- Speeds up the last shaft of a toy's spring motor, which governs its pace.
- Sits on the crankshaft, against the end face of a 12-leaf pinion. Below that face the leaves are turned down to 4.85 across, and their ends can be spread. A 4.7 collar further down the shaft has to pass through the wheel.
- Drives a 10-leaf pinion, module 0.4, 20°, profile shift +0.4, 3 long, on an axis 8 away. That pinion must make three turns for one.
- The wheel's place along the shaft is the middle of that pinion, with 0.15 of end play at each end of both shafts.
- Torque: up to 9 N mm. Speed: 150 rpm.
- Greased teeth, indoors.
- 2,000 a year.

Three times 10 leaves makes 30 teeth. The driven pinion is shifted by +0.4, so the wheel takes −0.4, and the axes stay 8 mm apart.

The load is tiny: 9 N mm at 6 mm radius is 1.5 N. On a tooth 0.9 mm high and 0.56 mm thick at the root, 0.5 mm sheet sees 1.5 × 0.9 × 6 / (0.5 × 0.56²) ≈ 52 MPa. DC01 is strong enough for that. The 3 mm pinion leaves 1.25 mm on each side, so end play cannot bring the wheel off its teeth.

Thin discs can be stacked on their bores and hobbed many at a time, which suits a few thousand a year. Zinc plating follows.

The bore is reamed to 4.8 mm. It clears the collar, while the 4.85 mm leaves bite into it and stop the wheel from turning on the shaft.

CAD program (CadQuery, mm):

```python
"""Second wheel."""

from math import acos, cos, degrees, pi, radians, sin, tan
import cadquery as cq

STEEL = 0.5
MODULE, SHIFT, BACKLASH, PRESSURE_ANGLE = 0.4, 0.4, 0.06, 20
SECOND_TEETH = 30
SECOND_HOLE_D = 4.8


def radial(radius, angle):
    return (radius * cos(radians(angle)), radius * sin(radians(angle)))


def gear(teeth, shift):
    """An involute spur gear with a tooth on +x."""
    pitch_r, alpha = MODULE * teeth / 2, radians(PRESSURE_ANGLE)
    base_r, tip_r, root_r = pitch_r * cos(alpha), pitch_r + MODULE * (1 + shift), pitch_r + MODULE * (shift - 1.25)
    thickness = MODULE * (pi / 2 + 2 * shift * tan(alpha)) - BACKLASH

    def half_angle(radius):
        roll = acos(min(base_r / radius, 1))
        return degrees(thickness / (2 * pitch_r) + tan(alpha) - alpha - tan(roll) + roll)

    mid_r, step = (base_r + tip_r) / 2, 360 / teeth
    base_a, mid_a, tip_a = half_angle(base_r), half_angle(mid_r), half_angle(tip_r)

    profile = cq.Workplane("XY").moveTo(*radial(root_r, -base_a))
    for k in range(teeth):
        a = k * step
        profile = (
            profile.lineTo(*radial(base_r, a - base_a))
            .threePointArc(radial(mid_r, a - mid_a), radial(tip_r, a - tip_a))
            .threePointArc(radial(tip_r, a), radial(tip_r, a + tip_a))
            .threePointArc(radial(mid_r, a + mid_a), radial(base_r, a + base_a))
            .lineTo(*radial(root_r, a + base_a))
            .threePointArc(radial(root_r, a + step / 2), radial(root_r, a + step - base_a))
        )
    return profile.close()


result = (
    gear(SECOND_TEETH, -SHIFT)
    .extrude(STEEL)
    .faces(">Z")
    .workplane(origin=(0, 0, STEEL))
    .hole(SECOND_HOLE_D)
)
```
